At each end of a robot track a bracket holds two buffers that catch the carriage with 60 kN in all; 300 are needed a year. With the origin on the track's centre line, at the rail ends and on the rails' top, the bracket may use the M20 rail-bolt places at ±322.5 mm, 62.5 and 187.5 mm in from the end, while the carriage's roller studs sweep past down to 354 mm from the centre line and a rack cover fills one side out to 283 mm, ending 15 mm past the rail. The buffers are 90 mm in diameter with 20 mm M12 studs; their backs lie 100 mm beyond the rail ends, at ±60 mm and 39 mm up.

The force enters near the middle and leaves through two rails, round a rack cover. A bow does that in one piece, and ductile iron suits its curves and takes a blow without cracking. It is sand-cast, parted at the underside, with 1° of draft.

The arms lie on the rails from 296 to 348 mm, which leaves 6 mm to the passing studs and 13 mm to the rack cover. They are milled to 33 mm under the bolt heads. Four M20 bolts at about 160 kN each hold 77 kN at a friction of 0.12.

The bow is 52 × 44 mm. Beside the crown the moment is at most 30 kN × 160 mm = 4.8 kNm, about 250 MPa if the corners gave no help.

The crown rises to 89 mm to back the buffers, whose tops are at 84. Its pockets stop at 52 mm, above the M12 threads. Only seat, arms and buffer face are milled.

The part in build123d (millimetres):

```python
"""Stop bracket."""

import math
from collections import namedtuple
from build123d import *

SIDES = (-1, 1)
DOWN = (0, 0, -1)
NEAR = (0, -1, 0)
DRAFT, POCKET_DRAFT = 1, 1.5
RAIL_L = 4500
MID_Y = RAIL_L / 2
BOLT_X, BOLT_PITCH, BOLT_COUNT = 322.5, 125, 36
BOLTS_Y = [(k - (BOLT_COUNT - 1) / 2) * BOLT_PITCH for k in range(BOLT_COUNT)]  # from the middle of the bed
BOW_HALF, BOW_W, BOW_H, BOW_OUT, BOW_R, BOW_ARM, BOW_STOCK = 348, 52, 44, 159, 138, 212, 3
ARM_H, ARM_FROM, ARM_RAMP = 33, 34, 30
CROWN_HALF, CROWN_TOP_HALF, CROWN_H, CROWN_WALL, CROWN_FLOOR = 162, 65, 89, 9, 52
BUFFER_X = 60
BUFFER_Z = 39
BUFFER_FACE = 100
BUFFER_STUD = 20
PITCH = {4: 0.7, 5: 0.8, 6: 1, 8: 1.25, 10: 1.5, 12: 1.75, 16: 2, 20: 2.5}
CLEAR = {4: 4.5, 5: 5.5, 6: 6.6, 8: 9, 10: 11, 12: 13.5, 16: 17.5, 20: 22}
SINK = 2.24  # ISO 10642 head, in diameters
Holes = namedtuple("Holes", "kind d depth along spots blind", defaults=[False])
ARM_HOLES = [Holes("drill", CLEAR[20], ARM_H, DOWN, [(s * BOLT_X, MID_Y + y, ARM_H) for s in SIDES for y in BOLTS_Y[:2]])]
BUFFER_HOLES = [Holes("tap", 12, BUFFER_STUD + 4, NEAR, [(s * BUFFER_X, -BUFFER_FACE, BUFFER_Z) for s in SIDES], True)]
ON_BASE = (Align.CENTER, Align.CENTER, Align.MIN)


def block(xs, ys, zs, mode=Mode.ADD):
    """A box between two values on each axis."""
    with Locations((sum(xs) / 2, sum(ys) / 2, sum(zs) / 2)):
        Box(*(abs(b - a) for a, b in (xs, ys, zs)), mode=mode)


def patch(us, vs, radius=0, mode=Mode.ADD):
    """A sketch rectangle between two values on each axis."""
    size = abs(us[1] - us[0]), abs(vs[1] - vs[0])
    with Locations((sum(us) / 2, sum(vs) / 2)):
        if radius:
            RectangleRounded(*size, radius, mode=mode)
        else:
            Rectangle(*size, mode=mode)


def outline(corners, plane=Plane.XY):
    """A sketch through corners (u, v) or (u, v, radius)."""
    turning = sum(a[0] * b[1] - b[0] * a[1] for a, b in zip(corners, [*corners[1:], corners[0]]))
    with BuildSketch(plane) as sketch:
        Polygon(*[c[:2] for c in (corners if turning > 0 else corners[::-1])], align=None)
        for u, v, radius in (c for c in corners if len(c) == 3):
            fillet(sketch.vertices().sort_by_distance((u, v, 0))[0], radius)
    return sketch.sketch


def both_sides(corners):
    """The corners of a half outline, and then those of its mirror image."""
    return [*corners, *[(-c[0], *c[1:]) for c in reversed(corners)]]


def blend(piece, radius, *places):
    """Fillets the edges nearest to these places."""
    fillet([piece.edges().sort_by_distance(place)[0] for place in places], radius)


def drill(table):
    """Cuts a table of holes."""
    for row in table:
        with Locations(*[Plane(spot, z_dir=row.along) for spot in row.spots]):
            Cylinder((CLEAR[row.d] if row.kind == "sink" else row.d) / 2, row.depth, align=ON_BASE, mode=Mode.SUBTRACT)
            if row.kind == "sink":
                Cone(SINK * row.d / 2, 0, SINK * row.d / 2, align=ON_BASE, mode=Mode.SUBTRACT)
            if row.kind == "tap" and row.blind:
                Cylinder((row.d - PITCH[row.d]) / 2, row.depth + 3 * PITCH[row.d], align=ON_BASE, mode=Mode.SUBTRACT)


def stop_casting():
    """The stop bracket as cast, parted at its underside."""
    inner, front, back = BOW_HALF - BOW_W, 2 - BOW_OUT, BOW_STOCK - BUFFER_FACE
    bow = both_sides([(BOW_HALF, -BOW_OUT, BOW_R), (BOW_HALF, BOW_ARM, 5), (inner, BOW_ARM, 5), (inner, BOW_W - BOW_OUT, BOW_R - BOW_W)])
    gable = both_sides([(CROWN_HALF + 5, -BOW_STOCK), (CROWN_HALF + 5, BOW_H - 4), (CROWN_TOP_HALF, CROWN_H, 12)])
    with BuildPart() as crown:
        with BuildSketch(Plane.XY.offset(-BOW_STOCK)):
            patch((-CROWN_HALF, CROWN_HALF), (front, back), 8)
        extrude(amount=CROWN_H + 2 * BOW_STOCK, taper=DRAFT)
        extrude(outline(gable, Plane.XZ), BOW_OUT, mode=Mode.INTERSECT)
    with BuildPart() as pockets:
        with BuildSketch(Plane.XY.offset(CROWN_FLOOR)):
            across = (front + CROWN_WALL + 1, -BUFFER_FACE - CROWN_WALL - 1)
            patch((CROWN_WALL - CROWN_TOP_HALF, CROWN_TOP_HALF - CROWN_WALL), across, 5)
            for s in SIDES:
                patch((s * CROWN_TOP_HALF, s * CROWN_HALF), across, 5)
        extrude(amount=CROWN_H - CROWN_FLOOR + 1, taper=-POCKET_DRAFT)
        fillet(pockets.edges().group_by(Axis.Z)[0], 3)
    with BuildPart() as piece:
        extrude(outline(bow, Plane.XY.offset(-BOW_STOCK)), BOW_H + BOW_STOCK, taper=DRAFT)
        fillet(piece.edges().group_by(Axis.Z)[-1], 3)
        add(crown.part)
        add(pockets.part, mode=Mode.SUBTRACT)
        blend(piece, 2, *[(s * CROWN_HALF, BOW_W - BOW_OUT - 0.5, BOW_H / 2) for s in SIDES])
    return piece.part


across, ramp = (-BOW_HALF - 1, BOW_HALF + 1), (BOW_H + 1 - ARM_H) / math.tan(math.radians(ARM_RAMP))
over_arms = [(ARM_FROM - ramp, BOW_H + 1), (ARM_FROM, ARM_H), (BOW_ARM + 1, ARM_H), (BOW_ARM + 1, BOW_H + 1)]
with BuildPart() as piece:
    add(stop_casting())
    block(across, (-BOW_OUT - 1, BOW_ARM + 1), (-BOW_STOCK, 0), Mode.SUBTRACT)
    extrude(outline(over_arms, Plane.YZ), across[1], both=True, mode=Mode.SUBTRACT)
    block((-CROWN_HALF, CROWN_HALF), (-BUFFER_FACE, 0), (0, CROWN_H + 1), Mode.SUBTRACT)
    drill(ARM_HOLES + BUFFER_HOLES)

result = piece.part
```
